The right aileron's servo lies flat in the wing, and this frame holds it over an opening in the lower skin. Origin on the servo's output axis, mm, z up into the wing.

- Servo case: x 0 to 32, y -22 to 8, z -5 to 5. Two lugs, 1.5 thick about z 0, have screws at x 10, y -26 and 12.
- The arm turns at x -3 to -6 and reaches 18 down through the opening. The lead leaves at x 32, y -7, z 0.
- A cover, x -15 to 40, y -36 to 22, closes the opening. Its inner face is at z -5.8, and it has a screw 3 in from each edge at every corner.
- All screws are 2.2 tapping screws, 6.5 long.
- Peak torque 1.2 N m. The upper skin is close, so height counts.
- The servo must come out from below. 150 a year.

Everything opens downward: the pocket takes the servo from below, and the cover closes it. The pocket leaves 1 at the lugs and 2 at the lead's end, with walls of 1.5 and a roof of 1.9. The whole frame is only 13 high.

The lugs bear on two 7 mm posts with pilot holes of 1.7 for the tapping screws. They stand 38 apart, so 1.2 N m loads each with about 32 N, besides the pushrod's pull. Four more pilots at the corners take the cover.

Round the opening runs a flange 1.5 thick that reaches 4 past the cover on every side. It is the bond to the skin, and its lower face is also the cover's seat. A 6 mm way lets the lead out.

Posts, pilots and a stepped pocket in thin walls would need a costly mould; sintered PA12 needs none, and the screws hold well in it.

CAD program (CadQuery, mm):

```python
"""Right servo frame."""

import cadquery as cq

SERVO_LUGS = [(-10, -26), (-10, 12)]
COVER = (-40, 15, -36, 22)
COVER_Z = -5.8
COVER_HOLES = [(x, y) for x in (COVER[0] + 3, COVER[1] - 3) for y in (COVER[2] + 3, COVER[3] - 3)]


def block(x0, x1, y0, y1, z0, z1, radius):
    """A box by its limits, with its upright edges rounded."""
    return (
        cq.Workplane("XY", origin=(x0, y0, z0))
        .box(x1 - x0, y1 - y0, z1 - z0, centered=False)
        .edges("|Z")
        .fillet(radius)
    )


def posts(d, z0, z1, points):
    return cq.Workplane("XY", origin=(0, 0, z0)).pushPoints(points).circle(d / 2).extrude(z1 - z0)


def servo_room():
    """The servo's pocket, open toward its cover, and the pilot holes round it."""
    return (
        block(-34, 9, -30, 16, -20, 5.3, 2)
        .cut(posts(7, 0.75, 6, SERVO_LUGS))
        .union(posts(1.7, 0, 6.3, SERVO_LUGS))
        .union(posts(1.7, -8, 1, COVER_HOLES))
    )


SERVO_LEAD = (-32, -7, 0)  # where the lead leaves the case


def servo_lead_way():
    return cq.Workplane("YZ", origin=SERVO_LEAD).circle(6 / 2).extrude(-14)


def make_left_servo_frame():
    return (
        block(COVER[0] - 4, COVER[1] + 4, COVER[2] - 4, COVER[3] + 4, COVER_Z, COVER_Z + 1.5, 5)
        .union(block(*COVER, COVER_Z, 2.5, 3))
        .union(block(-35.5, 10.5, -31.5, 17.5, COVER_Z, 7.2, 3))
        .cut(servo_room())
        .cut(servo_lead_way())
    )


result = make_left_servo_frame().mirror("YZ")
```
